This wall closes the back of a band saw's welded steel base, 1,100 mm wide. Measure x from the middle, to the right as seen from behind, and z from the ground.

- The base's underside is at z = 60 and the deck's top at 425. Coolant on the deck must not spill over the back.
- Inside, a partition at x = -190 parts the coolant sump, on the left, from the oil tank. Both must be tight.
- Pumps are reached behind two removable panels, 302 x 223 at x = -368 and 376 x 223 at x = 22, both centred at z = 293.5. Their M5 screws sit 10 mm inside the corners' edges.
- M10 x 1 drain plugs: x = -371 and 37, z = 77, each with a 5 mm boss inside.
- Level gauge: M10 bolts at x = 251, z = 128 and 208.

The wall carries up to 3.7 kN, half of saw and bar, to feet 980 mm apart. 400 a year.

One flat plate of S235, 1,100 x 395 x 5 mm, does all of this. It is laser cut and welded to the base. It rises 30 mm above the deck, as a rim that keeps the coolant in.

The two access openings are 22 mm smaller than their panels on every side: 258 x 179 and 332 x 179 mm. That leaves a lap for the panel and room for its screws. At 5 mm the plate gives an M5 thread six turns, so the panels need no nuts.

The drain threads run through wall and boss, 10 mm in all. For the gauge's M10 bolts the plate alone would give only three turns. Its two holes are therefore 12.5 mm, to centre weld nuts on the inside.

The load bends the wall most at mid-span, where an opening weakens it. Even the 144 mm strip below would carry the load alone: 3,700 N x 980 / 4 / 17,280 mm³ = 52 MPa.

The model, in build123d:

```python
"""Rear wall."""

from build123d import *

BASE_W = 1100
WALL = 5
FOOT = 60
RIM_Z = 455
SIDE_X = BASE_W / 2
PANEL_Z = 293.5
PANEL_H = 223
PANEL_EDGE = 10
PANEL_LAP = 22
SUMP_PANEL_X, SUMP_PANEL_W = -368, 302
PUMP_PANEL_X, PUMP_PANEL_W = 22, 376
PLUG_XS, PLUG_Z = (-371, 37), 77
GAUGE_X, GAUGE_Z, GAUGE_PITCH = 251, 168, 80
X, Y, Z = Vector(1, 0, 0), Vector(0, 1, 0), Vector(0, 0, 1)
CUT = Mode.SUBTRACT
ON_BASE = (Align.CENTER, Align.CENTER, Align.MIN)


def facing(at, way, x=None):
    """A place whose z axis points along way."""
    way = Vector(way).normalized()
    across = Y if abs(way.X) > 0.9 else X
    return Location(Plane(Vector(at), x_dir=x or across - way * way.dot(across), z_dir=way))


def corners(w, h, x=0, y=0):
    return [(x + i * w / 2, y + j * h / 2) for i in (-1, 1) for j in (-1, 1)]


def block(x0, x1, y0, y1, z0, z1, mode=Mode.ADD):
    with Locations(((x0 + x1) / 2, (y0 + y1) / 2, (z0 + z1) / 2)):
        Box(abs(x1 - x0), abs(y1 - y0), abs(z1 - z0), mode=mode)


def bosses(d, places, way, length, mode=Mode.ADD):
    with Locations(*[facing(p, way) for p in places]):
        Cylinder(d / 2, length, align=ON_BASE, mode=mode)


def holes(d, places, way, depth):
    bosses(d, places, way, depth, CUT)


def outline(points, plane=Plane.XY):
    """A closed sketch through (u, v) or (u, v, corner radius)."""
    with BuildSketch(plane) as sketch:
        Polygon(*[p[:2] for p in points], align=None)
        for u, v, radius in (p for p in points if len(p) == 3 and p[2]):
            fillet(sketch.vertices().sort_by_distance((u, v, 0))[0], radius)
    return sketch.sketch


def rect(u0, u1, v0, v1, radius=0):
    return [(u0, v0, radius), (u1, v0, radius), (u1, v1, radius), (u0, v1, radius)]


def centred(w, h, radius=0, u=0, v=0):
    return rect(u - w / 2, u + w / 2, v - h / 2, v + h / 2, radius)


def prism(points, axis, start, end, mode=Mode.ADD):
    """An outline in (y, z), (x, z) or (x, y), extruded along "x", "y" or "z"."""
    plane, way = {"x": (Plane.YZ.offset(start), X), "y": (Plane.XZ.offset(-start), Y), "z": (Plane.XY.offset(start), Z)}[axis]
    extrude(outline(points, plane), end - start, dir=way, mode=mode)


WELD_NUTS = {6: (8, 0.75, 11, 5), 8: (10.5, 0.9, 14, 6.5), 10: (12.5, 1.15, 17, 8)}  # DIN 929: the plate's hole, the pilot's height, flats, height


def panel_screws(x, width, z=PANEL_Z):
    return corners(width - 2 * PANEL_EDGE, PANEL_H - 2 * PANEL_EDGE, x, z)


PANELS = [(SUMP_PANEL_X, SUMP_PANEL_W), (PUMP_PANEL_X, PUMP_PANEL_W)]


def panel_opening(x, width):
    prism(centred(width - 2 * PANEL_LAP, PANEL_H - 2 * PANEL_LAP, 5, x, PANEL_Z), "y", 0, WALL, CUT)
    holes(5, [(u, 0, z) for u, z in panel_screws(x, width)], Y, WALL)


with BuildPart() as part:
    block(-SIDE_X, SIDE_X, 0, WALL, FOOT, RIM_Z)
    for panel in PANELS:
        panel_opening(*panel)
    holes(10, [(x, 0, PLUG_Z) for x in PLUG_XS], Y, WALL)  # M10 x 1
    holes(WELD_NUTS[10][0], [(GAUGE_X, 0, GAUGE_Z + s * GAUGE_PITCH / 2) for s in (-1, 1)], Y, WALL)

result = part.part
```
